A pneumatic cylinder drives a lock pin down through a steel arm on a lifting device. This part stands on the arm and carries the cylinder above it.

- Datum: the arm's top face, on the pin's axis.
- A guide bush, 20.04 mm across, stands 10 mm proud of the arm and should centre the part.
- The arm has four holes for M5 countersunk screws from below, on a 34 mm square. Nuts go on top.
- Cylinder: 45 mm square, with four M5 screws on the same 34 mm square that stand 9 mm out of its foot.
- Its 16 mm rod reaches 27 mm below the foot when out, and is screwed to the pin there. This joint must stay above the bush. Stroke: 20 mm.
- Cylinder force: 362 N up, 96 N down.
- Used in damp yards; 10 a year.

Height comes first. The rod's joint sits 27 mm under the cylinder and must clear a bush 10 mm high, so anything under 37 mm fails. I take 38 mm, which leaves 1 mm.

Both screw patterns share one square, and the arm's screws need nuts right under the cylinder's. A spool makes room for both: a 5 mm foot with clearance holes, a 9 mm head tapped M5 for the full length of the cylinder's screws, and a 24 mm gap between them for nuts and a spanner.

The waist is 28 mm across, which leaves a hexagon nut about 5 mm of space. Around the 20.1 mm bore it still has 298 mm² of steel, so 362 N gives 1.2 MPa. The same bore slips over the bush and centres the spool.

It is turned from S355 bar, 60 mm across, with the waist plunged by a grooving tool, and then zinc-plated.

The part in OpenSCAD (millimetres):

```openscad
// Lock spool.

$fn = 96;
eps = 0.01;

M5_CLEAR = 5.5;
M5 = 5;
SPOOL_D = 60;
SPOOL_WAIST = 28;
SPOOL_H = 38;
SPOOL_FLANGE = 5;
SPOOL_HEAD = 9;
CYL_PITCH = 34;
BUSH_D = 20;

bore = BUSH_D / 2 + 0.05;
big = SPOOL_D / 2;
waist = SPOOL_WAIST / 2;
top = SPOOL_H - SPOOL_HEAD;

module square_of(w, h) {
    for (sx = [-1, 1], sy = [-1, 1])
        translate([sx * w / 2, sy * h / 2, 0])
            children();
}

difference() {
    rotate_extrude()
        polygon([
            [bore + 0.5, 0],
            [big, 0],
            [big, SPOOL_FLANGE],
            [waist, SPOOL_FLANGE],
            [waist, top],
            [big, top],
            [big, SPOOL_H],
            [bore, SPOOL_H],
            [bore, 0.5]
        ]);

    square_of(CYL_PITCH, CYL_PITCH) {
        translate([0, 0, -eps])
            cylinder(d = M5_CLEAR, h = SPOOL_FLANGE + 2 * eps);
        translate([0, 0, top - eps])
            cylinder(d = M5, h = SPOOL_HEAD + 2 * eps);
    }
}
```
